Lid for the top of a transformer's terminal head, put on and pulled off by hand and sealed by a wire. While it is on, two shutters beside it must not slide outward, and an inspector must see through it. Sizes in mm from the head's centre and its flat top, 94 x 45.

- Shutter ridges: 1.2 high, outer faces at x ±36.6.
- Shutter crossbars, under the deck: outer faces at x ±17.6, 2.6 to 7.2 down, reaching ±7.5 from the seam. They must stay blocked until the lid has risen 12.
- Deck slots: 2.4 x 4.2 at x ±19, 6 in front of the seam; 7.4 x 3.7 at x 0, 17.3 either side of it.
- Catch ledges: 11 down, edges 18.1 from the seam.
- Seal wire hole: 2 across, x -15, 19 in front.

20,000 a year. It must fit one way round only.

Seeing through it and snapping it on both point to clear polycarbonate, moulded in a polished tool.

The lid is 77 x 42 mm with 1.5 mm walls. Its end walls stand 0.4 mm outside the ridges, so neither shutter can slide farther than that. Two bolts, 17 mm long, pass through the small slots and stand 0.4 mm from the crossbars. They let them go only after about 14 mm of lift. Both lie in front of the seam, so a lid turned round does not go on.

Two legs catch under the ledges, 11 mm down. Each barb must give way by 0.8 mm: 1.5 x 1.5 x 0.8 / 11.6² = 1.3% strain. Ramps on both sides of the barb let a hand press the lid on and pull it off.

The rim is notched at each leg, which leaves the barbs outside it, so a plain two-plate tool releases them without slides. An ear with a 2 mm hole takes the seal wire.

The model, in build123d:

```python
"""Cover. Its rim is z = 0."""

from math import radians, tan
from build123d import *

DEPTH = 45
HEIGHT = 163.5
HEAD_Z = 159
WALL = 2.2
DRAFT = 0.5
PLAY = 0.2
FACE = DEPTH / 2
FLOOR = FACE - WALL
SEAL_X = -15
SEAL_D = 2
SEAL_Y = -19
POCKET_X = 30.5
STROKE = 13
STOP_W = 15
STOP_X = POCKET_X + (FLOOR - STOP_W / 2) * tan(radians(DRAFT)) - STROKE
COVER_L, COVER_W, COVER_T, COVER_R, COVER_BEVEL, COVER_DRAFT = 77, 42, 1.5, 0.6, 2, 2
NOTCH_W, NOTCH_MOUTH, LEG_Y, EAR_D = 8, 13, 18, 5.5
LEG_W, LEG_T, LEG_L, LEG_TIP = 7, 1.5, 11, 0.8
BARB, BARB_L, BARB_RAMP = 0.9, 3.5, 55
BOLT_Y, BOLT_W, BOLT_T, BOLT_L, BOLT_TIP = -6, 4, 2, 17, 0.5
BOLT_X = STOP_X + 2 * PLAY + BOLT_T / 2
CREST_L = LEG_L + (BARB - PLAY / 2) / tan(radians(BARB_RAMP))
COVER_Z = HEAD_Z - (LEG_Y - COVER_T) * tan(radians(DRAFT))
COVER_H = HEIGHT - COVER_Z


def drafted(section, start, end, angle=DRAFT, plane=Plane.XZ):
    """A section extruded from one depth to another, narrowing by the draft on its way."""
    root, prisms = plane.offset(start), []
    for island in section.faces():
        with BuildPart() as prism:
            with BuildSketch(root):
                add(island)
            extrude(amount=end - start)
            draft(prism.faces() - prism.faces().filter_by(plane), root, angle if end > start else -angle)
        prisms += prism.solids()
    return Part(prisms)


def cover_form(inset=0):
    """The cover's outside, or with an inset its hollow."""
    with BuildSketch() as plan:
        edge = [(COVER_L / 2, COVER_W / 2), (NOTCH_MOUTH / 2, COVER_W / 2), (NOTCH_W / 2, LEG_Y)]
        edge += [(-x, y) for x, y in reversed(edge)]
        Polygon(*edge, *[(-x, -y) for x, y in edge], align=None)
        if inset:
            offset(amount=-inset, kind=Kind.INTERSECTION)
    with BuildSketch() as ear, Locations((SEAL_X, SEAL_Y)):
        Circle(EAR_D / 2)
    with BuildPart() as form:
        add(drafted(plan.sketch, 0, COVER_H - inset, COVER_DRAFT, Plane.XY))
        chamfer(form.faces().sort_by(Axis.Z)[-1].edges().filter_by(Axis.Y), COVER_BEVEL - inset / 2)
        if inset:
            add(drafted(ear.sketch, 0, COVER_H, -COVER_DRAFT, Plane.XY), mode=Mode.SUBTRACT)
        else:
            fillet(form.edges() - form.faces().sort_by(Axis.Z)[0].edges(), COVER_R)
            add(drafted(ear.sketch, 0, COVER_H, COVER_DRAFT, Plane.XY))
    return form.part


def leg_strip():
    """The tapering width of the cover's legs."""
    with BuildSketch() as strip:
        Rectangle(LEG_W, COVER_W)
    return drafted(strip.sketch, 0, -LEG_L - BARB_L, plane=Plane.XY)


lean = LEG_L * tan(radians(DRAFT))
# Snap legs: a long ramp leads in, a steep one lets go
back = LEG_Y - LEG_T + 1.5 * lean
with BuildPart() as legs:
    with BuildSketch(Plane.YZ):
        Polygon((LEG_Y, 0), (LEG_Y - LEG_T, 0), (back, -LEG_L - BARB_L), (back + LEG_TIP, -LEG_L - BARB_L),
                (LEG_Y + BARB, -CREST_L), (LEG_Y + lean, -LEG_L), align=None)
        mirror(about=Plane.YZ)
    extrude(amount=LEG_W, both=True)
    add(leg_strip(), mode=Mode.INTERSECT)
# Two bolts guide and key the cover, and stand in the way of the shutters' crossbars until it is off
with BuildPart() as bolts:
    with BuildSketch(mode=Mode.PRIVATE) as roots, Locations((0, BOLT_Y)), GridLocations(2 * BOLT_X, 0, 2, 1):
        Rectangle(BOLT_T, BOLT_W)
    add(drafted(roots.sketch, COVER_H - COVER_T, -BOLT_L, plane=Plane.XY))
    chamfer(bolts.edges().group_by(Axis.Z)[0], BOLT_TIP)
with BuildPart() as cover:
    add(cover_form())
    add(cover_form(COVER_T), mode=Mode.SUBTRACT)
    add(legs.part)
    add(bolts.part)
    with Locations((SEAL_X, SEAL_Y)):
        Hole(SEAL_D / 2)

result = cover.part
```
